Job: the pivot on which a front wheel's knuckle steers, about 32° on the inside of a bend and 25.5° on the outside.

Measure downward from the top face of the upper fork ear. The ears are 8.3 mm thick with 84 mm between them; the upper hole is 20 mm, the lower one 16 mm. Two lined steel bushes of 20 mm bore sit in the knuckle, from 18 to 43 mm and from 64 to 89 mm. A thrust bearing and shims, also of 20 mm bore, share the gap. The pin must stay still in the fork and must not squeeze the ears together, as the knuckle has only 0.1 mm of end play.

The wheel stands 80 mm outboard and pushes up with 5.6 kN at worst. Road dirt gets everywhere, so the bushes have to be greased from above without taking anything apart. 200 a year.

To hold still without pinching the ears, the pin clamps to the lower ear only. It steps from 20 to 16 mm at 92.3 mm, and a nut on the M16 tail pulls that shoulder down. The head stays 0.5 mm clear of the upper ear. Two flats, 24 mm apart on the 30 mm head, take a spanner while the nut is tightened.

The worst wheel load puts 4.9 kN sideways on each ear and 129 N·m into the pin at the upper bush. With its 7 mm bore that is 167 MPa, easy for 42CrMo4. Wear matters more, so the bushes' track is induction hardened and ground.

Grease enters through an M8 × 1 thread in the head, runs down the bore, and leaves by a 3 mm port at 50 mm, between the two bushes, so that it reaches both.

The pin is turned from bar, with a relief groove where the thread begins.

The model, in build123d:

```python
"""Kingpin. A spanner holds it by its flats; grease goes down its middle, and out past the bushes and the thrust bearing."""

from build123d import *

THICK = 9.53
KINGPIN_D = 20
KINGPIN_TAIL = 16
FORK_GAP = 84
FORK_W = 64
FORK_STOCK = 1.2
FORK_EAR = THICK - FORK_STOCK
KINGPIN_GRIP, KINGPIN_SHOULDER = FORK_GAP + 2 * FORK_EAR, FORK_GAP + FORK_EAR
KINGPIN = [(14, -6.5), (15, -5.5), (15, -0.5), (9.98, -0.5), (9.98, KINGPIN_SHOULDER - 0.4), (9.58, KINGPIN_SHOULDER), (7.98, KINGPIN_SHOULDER), (7.98, KINGPIN_GRIP - 1), (8, KINGPIN_GRIP - 1), (8, 124.5), (6.5, 126)]
KINGPIN_FLATS, NIPPLE_THREAD, GREASE_WAY, GREASE_PORT = 24, (8, 8), (7, 60), (3, 50)  # diameter and depth; the port opens between the bushes
THREAD_RELIEF = {20: (17.7, 3.15), 16: (13, 4.15)}  # diameter and width
UP, DOWN = (Align.CENTER, Align.CENTER, Align.MIN), (Align.CENTER, Align.CENTER, Align.MAX)


def half_section(outside, inside=None):
    """Half the section of a turned piece, to be revolved about z; without an inside it reaches the axis."""
    inside = inside or [(0, outside[0][1]), (0, outside[-1][1])]
    with BuildSketch(Plane.XZ) as section:
        Polygon(*outside, *reversed(inside), align=None)
    return section.sketch


def ring_section(bore, outside, low, high):
    return half_section([(outside / 2, low), (outside / 2, high)], [(bore / 2, low), (bore / 2, high)])


def relief_section(size, shoulder):
    d, width = THREAD_RELIEF[size]
    return ring_section(d, size, shoulder, shoulder + width)


section, relief = half_section(KINGPIN), relief_section(KINGPIN_TAIL, KINGPIN[-3][1])
with BuildPart() as pin:
    revolve(section, Axis.Z)
    revolve(relief, Axis.Z, mode=Mode.SUBTRACT)
    Box(FORK_W, KINGPIN_FLATS, 3 * KINGPIN[-1][1], mode=Mode.INTERSECT)
    with Locations(Location((0, 0, KINGPIN[0][1]), (180, 0, 0))):
        for d, depth in (NIPPLE_THREAD, GREASE_WAY):
            Cylinder(d / 2, depth, align=DOWN, mode=Mode.SUBTRACT)
    with Locations(Location((0, 0, GREASE_PORT[1]), (0, 90, 0))):
        Cylinder(GREASE_PORT[0] / 2, KINGPIN_D, align=UP, mode=Mode.SUBTRACT)

result = pin.part
```
